Needed: 10,000 a year, two for each prosthetic knee. The part closes the end of the knee's hollow shaft and shields the bearing round it from dirt. It is in plain view and rubs on trousers.

- The shaft is 14 mm in diameter, with an M10 x 1 thread 10 mm deep in its end.
- Round it, the frame has a round recess 26.6 mm in diameter. The shaft's end stands 0.4 mm above the recess's floor, where the bearing lies.
- The cap turns with the shaft, through 125°, and must touch neither frame nor bearing.
- It may stand no more than 8 mm out from the shaft's end.
- A technician fits and removes it from outside with an ordinary key.
- It carries no load but knocks. Rain and sweat, -10 to +60 °C.

A round part with a thread, needed 10,000 times a year, comes off a bar lathe complete except for its key socket, which is broached. 7075 keeps it light and stands up to knocks; black paint covers the visible face.

The head is 26 mm across, which leaves 0.3 mm all round in the recess. It seats on the shaft's end, so the 0.4 mm by which the shaft stands up is its clearance over the bearing. The rim is 2 mm thick and the face domes up to 4 mm, half the room allowed, so that cloth slides over it.

The stem is 8 mm long in a 10 mm thread, so the head seats before the stem reaches the bottom. A groove 1.5 mm wide under the head lets the thread run out and the head sit flat. The socket is 5 mm across flats and 3 mm deep.

CAD program (FreeCAD, mm):

```python
"""Pivot cap."""

import math
import FreeCAD as App
import Part
from FreeCAD import Vector


def polar(radius, degrees):
    return radius * math.cos(math.radians(degrees)), radius * math.sin(math.radians(degrees))


def leg_of(hypotenuse, side):
    return math.sqrt(hypotenuse**2 - side**2)


DRILL_POINT = 0.3  # length of a 118 degree point, in diameters
SHAFT_D = 10
CAP_D, CAP_HEIGHT, CAP_STEM, CAP_KEY, CAP_RELIEF = 26, 4, 8, (5, 3), (8.7, -1.5, 0)
CAP_CROWN = 12  # radius of the arc between the last two points
CAP_OUTSIDE = [
    (4.4, -CAP_STEM),
    (SHAFT_D / 2, 0.6 - CAP_STEM),
    (SHAFT_D / 2, CAP_RELIEF[1]),
    (CAP_RELIEF[0] / 2, CAP_RELIEF[1]),
    (CAP_RELIEF[0] / 2, CAP_RELIEF[2]),
    (CAP_D / 2, 0),
    (CAP_D / 2, 2),
    (7.5, CAP_HEIGHT),
]


def half_section(outside, crown):
    """Half the section of a turned piece, with an arc bulging outwards between the last two points."""
    points = [Vector(x, 0, z) for x, z in outside]
    start, end = points[-2:]
    chord = end - start
    bulge = crown - leg_of(crown, chord.Length / 2)
    outwards = chord.cross(Vector(0, -1, 0)).normalize()
    arc = Part.Arc(start, (start + end) * 0.5 + outwards * bulge, end).toShape()
    rest = Part.makePolygon([end, Vector(0, 0, end.z), Vector(0, 0, points[0].z), *points[:-1]])
    return Part.Face(Part.Wire([*rest.Edges, arc]))


def drilled(d, depth):
    """What a drill takes out, from the origin down; depth is that of the full diameter."""
    points = [(0, 0), (d / 2, 0), (d / 2, -depth), (0, -depth - DRILL_POINT * d), (0, 0)]
    section = Part.Face(Part.makePolygon([Vector(x, 0, z) for x, z in points]))
    return section.revolve(Vector(0, 0, 0), Vector(0, 0, 1), 360)


def hex_socket(across, depth):
    corners = [Vector(*polar(across / math.sqrt(3), 60 * k), 0) for k in range(6)]
    return Part.Face(Part.makePolygon([*corners, corners[0]])).extrude(Vector(0, 0, -depth))


key = CAP_KEY
top = Vector(0, 0, CAP_HEIGHT)

plug = half_section(CAP_OUTSIDE, CAP_CROWN).revolve(Vector(0, 0, 0), Vector(0, 0, 1), 360)
plug = plug.cut(hex_socket(*key).translated(top))
plug = plug.cut(drilled(key[0] + 0.1, key[1] + 0.5).translated(top))

result = plug
Part.show(result)
```
